- Protects three motor leads where they pass through a cast aluminium wall into a terminal box.
- Leads: 3.6 mm outside, side by side at a pitch of 4.4 mm.
- Opening: a round-ended slot of 19 x 11 mm through a wall 10 to 11 mm thick.
- Round the slot's outer end is a recess, 1 mm wider on every side and 1.2 mm deep. A flat gasket lies over that face, so nothing may stand proud.
- The leads are drawn through during assembly, with crimped pins of 5.4 mm on their ends.
- Vibration; up to about 100 °C; no coolant inside.
- 3,000 a year.

Bare cast edges would chafe the leads, so a soft sleeve lines the slot. NBR is cheap and moulds well, though 100 °C is near its limit for long use.

The sleeve is 0.4 mm larger than the slot, so it is squeezed in and holds itself. Its sides taper by 0.6°, which helps it out of the mould and into the slot.

The 1.5 mm wall leaves an opening of about 16 x 8 mm. Three leads in a row need 2 × 4.4 + 3.6 = 12.4 mm, and the 5.4 mm pins pass one after another.

A rim, 1.2 mm high, fills the recess and ends flush with the wall's face. It stops the bush from being pulled inward. The length of 11 mm lines practically the whole wall.

The model, in build123d:

```python
"""Lead bush."""

from build123d import *

DRAFT = 1.2
LEAD_SLOT_W = 11
LEAD_SLOT_L = 19
BUSH_WALL, BUSH_L, BUSH_FIT, BUSH_RIM, BUSH_RIM_H = 1.5, 11, 0.4, 1, 1.2


def drafted(sketch, z0, z1, angle=DRAFT):
    """The sketch drawn from z0 to z1, narrowing as it goes."""
    prisms = [Solid.extrude(f, (0, 0, abs(z1 - z0))) for f in sketch.faces()]
    solids = [p.draft(p.faces().filter_by(Plane.XY, reverse=True), Plane.XY, angle) for p in prisms]
    return [(s if z1 > z0 else s.mirror(Plane.XY)).moved(Pos(0, 0, z0)) for s in solids]


def lead_slot(wider=0):
    with BuildSketch() as slot:
        SlotOverall(LEAD_SLOT_L + wider, LEAD_SLOT_W + wider, rotation=90)
    return slot.sketch


with BuildPart() as bush:
    add(drafted(lead_slot(BUSH_FIT), 0, -BUSH_L, 0.6))
    add(drafted(lead_slot(2 * BUSH_RIM - 0.2), 0, -BUSH_RIM_H))
    add(drafted(lead_slot(BUSH_FIT - 2 * BUSH_WALL), 0, -BUSH_L, 0.6), mode=Mode.SUBTRACT)

result = bush.part
```
